Something is needed between a quadcopter's battery and the printed floor of its bay, to bed the pack and help its strap to stop it sliding. The bay's floor is flat, 141 mm long and 49 mm wide, with a stop at the front and the mouth at the tail, where the strap draws the pack against the stop. Packs weigh 400 g, measure 130 to 146 mm long, 45 mm wide as a rule and up to 33 mm high when swollen, and are pushed in from the tail many times a week. From floor to ceiling there are 34.4 mm, and a pull tab of 0.2 mm tape is stuck on top of the pack. A hard landing reaches 20 g. Fifty a year are wanted.

The tallest pack leaves 34.4 - 33 = 1.4 mm, so the pad is 1 mm foam and 0.4 mm remains for sliding, or 0.2 mm over the pull tab. It is a plain sheet, cut on the laser and glued down, which needs no tool.

At 130 x 42 mm it bears nearly the whole underside of the shortest pack. A 20 g landing presses on it with 78 N over 5,460 mm², about 14 kPa. The same 78 N along the bay is far beyond the foam's grip: even with a friction coefficient of 1, the pack's weight gives only 4 N. The strap and the stop must hold the pack, and the foam only checks small shifts. It is narrower than the usual pack, so its long edges stay covered while the pack is centred. Of the 11 mm left in the bay's length, 6 mm lie at the mouth and give room for a ramp, so that an incoming pack doesn't catch the foam's end. The corners are rounded to 4 mm, because sharp ones peel first. It has no holes.

CAD program (FreeCAD, mm):

```python
"""Battery pad."""

import FreeCAD as App
import Part
from FreeCAD import Vector

FOAM_T, FOAM_L, FOAM_W, FOAM_CORNER = 1, 130, 42, 4

pad = Part.makeBox(FOAM_L, FOAM_W, FOAM_T, Vector(-FOAM_L / 2, -FOAM_W / 2, 0))
corners = [
    e for e in pad.Edges
    if e.BoundBox.ZLength > FOAM_T / 2
]
pad = pad.makeFillet(FOAM_CORNER, corners)

result = pad
Part.show(result)
```
